The seat of a patient chair swings about an axis 910 mm above the steel base's top. Two upright plates guide it, each 3 mm from an 8 mm steel keel. Radii are from that axis, angles from straight down toward the seat. Two rollers with 10 mm studs run at radius 1,016, at 33° and 45°. At the same angles and radius 975 are two eccentric ones, with 13 mm collars of 0.5 mm throw, which must adjust in and out. M10 thrust screws steady the keel at radius 995 (35°, 43.5°) and 930 (35°, 41.5°). A 12 mm pin at radius 945, 39° is fitted through the plate. One roller can see 2 kN. Over the plates' outer faces a cover leaves about 265 mm above the base at 710 mm behind the axis, 246 mm at 630 mm, and 206 mm at 560 mm. We need 100 plates yearly.

The plate is a bracket full of holes whose mutual places matter, so it is cut flat by laser from 12 mm S235; the small, tapped and reamed holes follow in a jig. Mild steel welds to the base along the whole 290 mm lower edge.

At 2 kN a 10 mm stud bears on the hole with 2,000 / (10 × 12) = 17 MPa. The thickness also gives the M10 thrust screws 12 mm of thread.

The stud holes are 10.02 mm and the collar holes 13.02 mm, so the rollers don't shift. The collar holes are moved 0.5 mm along the arc. At mid-throw the roller then sits on its radius, and turning the collar moves it in or out onto the keel. The pin passes through a 14 mm hole.

The outline rises 246 mm above the base at 700 mm behind the axis, and its top slopes down under the cover. At 630 mm, where the cover comes closest, the plate is 241 mm high, which leaves 246 − 241 = 5 mm. The upper corners are rounded.

The part in FreeCAD (millimetres):

```python
"""Track plate, drawn lying flat.

Its x is the chair's y, which runs from the seat toward the axis; its y is the chair's z, the height above the floor.
The axis is at (1060, 1050), and the base's top at a height of 140.
"""

import math
import FreeCAD as App
import Part
from FreeCAD import Vector

TIGHT = 0.02  # play of the rollers' studs and collars in their holes


def sin(degrees):
    return math.sin(math.radians(degrees))


def cos(degrees):
    return math.cos(math.radians(degrees))


def prism(points, thick):
    """A plate within the points; a third number rounds that corner."""
    corners = [Vector(p[0], p[1], 0) for p in points]
    solid = Part.Face(Part.makePolygon(corners + corners[:1])).extrude(Vector(0, 0, thick))
    for x, y, radius in [p for p in points if len(p) > 2]:
        middle = Vector(x, y, thick / 2)
        solid = solid.makeFillet(radius, [e for e in solid.Edges if e.CenterOfMass.distanceToPoint(middle) < 0.01])
    return solid


def flat_piece(points, thick, *holes):
    """A plate on z = 0; holes: (places, diameter)."""
    drills = [Part.makeCylinder(d / 2, thick + 2, Vector(x, y, -1)) for places, d in holes for x, y in places]
    return prism(points, thick).cut(drills)


FLOOR_THICK = 20
CASTOR_HIGH = 120
PIVOT_AT = (1060, 1050)  # y, z: the axis about which the seat swings


def on_arc(radius, angle):
    return PIVOT_AT[0] - radius * sin(angle), PIVOT_AT[1] - radius * cos(angle)


BASE_TOP = CASTOR_HIGH + FLOOR_THICK
TRACK_THICK = 12
THRUST_PADS = [on_arc(radius, angle) for radius, angles in ((995, (35, 43.5)), (930, (35, 41.5))) for angle in angles]  # screws with plastic tips are set up to the keels and locked; on two radii, they keep them from leaning
TRACK_RADIUS = 975
TRACK_ROLLERS = (33, 45)
ROLLER_D = 22
ROLLER_STUD = 10
ECCENTRIC = (13, 0.5)
KEEL_RIM = TRACK_RADIUS + 30
ROLLERS = [(on_arc(radius, angle), angle, radius == TRACK_RADIUS) for radius in (KEEL_RIM + ROLLER_D / 2, TRACK_RADIUS) for angle in TRACK_ROLLERS]  # y and z, angle, eccentric
RAM_EYE = on_arc(945, 39)
PIN_WAY = 14


def make_track_plate():
    points = [(310, BASE_TOP), (600, BASE_TOP), (556, 288, 25), (430, 382, 25), (352, 386, 20), (310, 345, 20)]
    collar, throw = ECCENTRIC
    studs = [at for at, _, eccentric in ROLLERS if not eccentric]
    collars = [(y + throw * cos(angle), z - throw * sin(angle)) for (y, z), angle, eccentric in ROLLERS if eccentric]
    return flat_piece(points, TRACK_THICK, (studs, ROLLER_STUD + TIGHT), (collars, collar + TIGHT), ([RAM_EYE], PIN_WAY), (THRUST_PADS, 10))


result = make_track_plate()
Part.show(result)
```
